A 500 W, 208 V lamp heats wafers inside a vacuum chamber. Each of its two sockets needs a conductor from the feedthrough in the floor. One shape should serve both, turned half round. That makes 60 a year.

Take the feedthrough's axis at floor level as the origin, with x toward the socket.
- Start: a pin from x 3 to 9, with a 2 mm cross hole along x at height 20.
- End: a crimp barrel of 2 mm bore at x 66, upright, from height 63 to 68.
- In the way: a spacer 10 mm in diameter at x 45, which stands on the floor and carries an earthed heat shield at height 29. The shield has a slot 7 mm wide at x 66.

Ceramic beads, 5.5 mm outside and 2.2 mm bore, will be threaded on as insulation, and they mustn't touch the spacer. The lamp's glass reaches about 600 °C. Nothing may give off gas or zinc.

The conductor runs hot and can have no plastic sleeve, so it is bare 2 mm wire under the beads. Nickel 200 suits that: it stays sound near the lamp, crimps well and has hardly any vapour pressure at these temperatures. The current is 500 / 208 = 2.4 A, or 2.4 / 3.14 = 0.8 A/mm², so nickel's higher resistance doesn't matter.

A straight wire would run into the spacer. This one stays at height 20, under the shield, and steps 10 mm aside. A bead's outside then passes the spacer with 10 − 2.75 − 5 = 2.25 mm to spare. Past the spacer it returns to the middle line and turns up through the slot, where the beads have 0.75 mm on each side.

That takes three bends of 45° and one of 90°, all on a 6 mm radius, so one bending pin makes them all. The wire is about 116 mm long. It fills the pin's cross hole and ends at the top of the barrel.

CAD program (build123d, mm):

```python
"""Nickel lead. From a pin of the feedthrough round the spacer, under the shield all the way, and up into a socket."""

import math
from build123d import *

LEAD_D = 2
LEAD_R = 6
LEAD_X = 66
LEAD_Z = 20
SOCKET_FLOOR = 68
LEAD_PATH = ((3, 0, LEAD_Z), (18, 0, LEAD_Z), (28, -10, LEAD_Z), (LEAD_X - 10, -10, LEAD_Z), (LEAD_X, 0, LEAD_Z), (LEAD_X, 0, SOCKET_FLOOR))
X = Vector(1, 0, 0)
Z = Vector(0, 0, 1)
ADD, CUT = Mode.ADD, Mode.SUBTRACT


def face_plane(point, way):
    """The plane through point that looks along way; its y is up where it can be."""
    way = Vector(way)
    return Plane(point, x_dir=X if abs(way.Z) > 0.999 else Z.cross(way), z_dir=way)


def bent_line(points, radii, closed=False):
    """Straights through the points, each corner rounded to its radius."""
    points, knots = [Vector(*p) for p in points], []
    for k, (p, r) in enumerate(zip(points, radii)):
        if not r:
            knots.append((p, None, p))
            continue
        back, on = (points[k - 1] - p).normalized(), (points[(k + 1) % len(points)] - p).normalized()
        half = math.radians(back.get_angle(on)) / 2
        knots.append((p + back * (r / math.tan(half)), p + (back + on).normalized() * (r / math.sin(half) - r), p + on * (r / math.tan(half))))
    with BuildLine() as line:
        for k, (first, middle, last) in enumerate(knots):
            if middle is not None:
                ThreePointArc(first, middle, last)
            following = knots[(k + 1) % len(knots)][0]
            if (closed or k + 1 < len(knots)) and (following - last).length > 1e-6:
                Line(last, following)
    return line.wire()


def pipe(d, bore, points, r, mode=ADD):
    path = bent_line(points, [0] + [r] * (len(points) - 2) + [0])
    with BuildSketch(face_plane(points[0], (Vector(points[1]) - Vector(points[0])).normalized())) as section:
        Circle(d / 2)
        if bore:
            Circle(bore / 2, mode=CUT)
    sweep(section.sketch, path, mode=mode)


with BuildPart() as p:
    pipe(LEAD_D, 0, LEAD_PATH, LEAD_R)

result = p.part
```
